Please design the piece that holds a gearmotor to a wheel's bearing housing and shuts the bearings in. 120 a year, inside a sealed hull.

Datum is the motor's face, z toward the wheel. The motor is 25 mm across, with a 7 mm pilot 2.5 high and two M3 holes 17 apart, at 0 and 180 degrees; its button heads are 5.7 mm across. The housing has a 23 H7 bore with its floor at z = 12.9. There a bearing with a 19 mm outer ring begins at 13.0 and must keep 0.1 mm of float. A coupling turns inside: 8 mm across from z = 3 to 6, then 14 mm to 12.5. Its two set screws, at z = 9.25 and at 0 and 270 degrees, are tightened through 4.5 mm holes in the housing. Two M3 screws come in radially at z = 3, at 45 and 135 degrees, to a radius of 5.5 mm. A slot 2.2 mm wide at 90 degrees can take a 2 x 6 dowel. Stall torque is 1.5 N m.

It is a cup: motor on its back, coupling turning inside, rim against the housing's floor. I turn it from 6061, 22.96 mm outside and 12.9 mm long. The rim stops on the floor at 12.9, which leaves the bearing its 0.1 mm.

Inside, a 16.5 mm bore clears the 14 mm coupling and still leaves a rim that overlaps the 19 mm ring. The back is 5.5 mm thick, enough for the radial M3 threads at z = 3, and opens to 9 mm for the coupling's nose.

The motor's screws need less thickness, so two milled notches, 6.4 mm wide, go down to 2.5 mm. They are open to the side and run up through the rim. The one at 0 degrees therefore also lets the key through to the first set screw. A 4.5 mm hole at 270 degrees serves the second.

A 2 mm dowel in a radial hole takes the torque: 1.5 N m at 11.5 mm is 130 N. It also lines the holes up at assembly.

CAD program (CadQuery, mm):

```python
"""Motor mount. The cap, opened for the motor. The coupling turns in its cup. The key reaches one set screw through a notch, and the other through a hole."""

import math

import cadquery as cq

LEAD_IN = 0.3
M3_CLEAR, M4_CLEAR, HEAD_WELL = 3.4, 4.5, 6.4
CORE = {3: 2.5, 4: 3.3}
INNER_BEARING_X = 42
OUTER_SHOULDER = 16.5
END_FLOAT = 0.1
SLIP = 0.04  # taken off a spigot or shaft that slides in by hand
MOTOR_X = 29
COVER_D, COVER_T, COVER_L, COVER_BORE = 23, 5.5, INNER_BEARING_X - END_FLOAT - MOTOR_X, 9
COVER_WALL, COVER_THREAD, COVER_CORE = 2.5, 6.8, 7.6
COVER_SCREW_X = 32
COVER_ANGLES = (45, 135)
DOWEL_D = 2
DOWEL_HOLE = 4.6
DOWEL_ANGLE = 90
COUPLING_SPAN = (35, 41.5)
COUPLING_ANGLES = (270, 0)
COUPLING_X = sum(COUPLING_SPAN) / 2
MOTOR_PILOT = 7
MOTOR_HOLES = 17


def half_section(*points):
    """The (radius, z) outline of a turned piece."""
    return cq.Workplane("XZ").polyline(points).close()


def radial(z, r, angles):
    """Places round the axle's line, z pointing away from it."""
    places = []
    for a in angles:
        x, y = math.cos(math.radians(a)), math.sin(math.radians(a))
        places.append(cq.Plane(origin=(r * x, r * y, z), xDir=(0, 0, 1), normal=(x, y, 0)))
    return places


def make_bearing_cap():
    """A cup that plugs the housing: its rim stops on the floor of its seat, and shuts the bearings in. z = 0 is its back."""
    c, outside, room, screws = LEAD_IN, (COVER_D - SLIP) / 2, OUTER_SHOULDER / 2, COVER_SCREW_X - MOTOR_X
    cover = half_section(
        (0, 0), (outside, 0), (outside, COVER_L - c), (outside - c, COVER_L), (room, COVER_L), (room, COVER_T),
        (COVER_BORE / 2, COVER_T), (COVER_BORE / 2, COVER_WALL), (0, COVER_WALL)).revolve(360, (0, 0), (0, 1))
    for place in radial(screws, outside, COVER_ANGLES):
        cover = cover.cut(cq.Workplane(place).circle(3 / 2).extrude(-COVER_THREAD))
        cover = cover.cut(cq.Workplane(place).circle(CORE[3] / 2).extrude(-COVER_CORE))
    for place in radial(screws, outside, [DOWEL_ANGLE]):
        cover = cover.cut(cq.Workplane(place).circle(DOWEL_D / 2).extrude(-DOWEL_HOLE))
    return cover


def mount_notches():
    """Wells for the motor's screws, open to the side."""
    r = MOTOR_HOLES / 2 + HEAD_WELL / 2
    return (
        cq.Workplane("XY", origin=(0, 0, COVER_WALL))
        .pushPoints([(-r, 0), (r, 0)])
        .slot2D(2 * HEAD_WELL, HEAD_WELL)
        .extrude(COVER_L)
    )


# face of a 25 mm gearmotor: 7 mm pilot, two M3 at 17
pilot = cq.Workplane("XY").circle(MOTOR_PILOT / 2).extrude(COVER_L)
screw_holes = (
    cq.Workplane("XY")
    .pushPoints([(-MOTOR_HOLES / 2, 0), (MOTOR_HOLES / 2, 0)])
    .circle(M3_CLEAR / 2)
    .extrude(COVER_L)
)
mount = make_bearing_cap().cut(pilot).cut(mount_notches()).cut(screw_holes)
for place in radial(COUPLING_X - MOTOR_X, COVER_D / 2, COUPLING_ANGLES[:1]):
    mount = mount.cut(cq.Workplane(place).circle(M4_CLEAR / 2).extrude(-(COVER_D / 2 - COVER_BORE / 2)))

result = mount
```
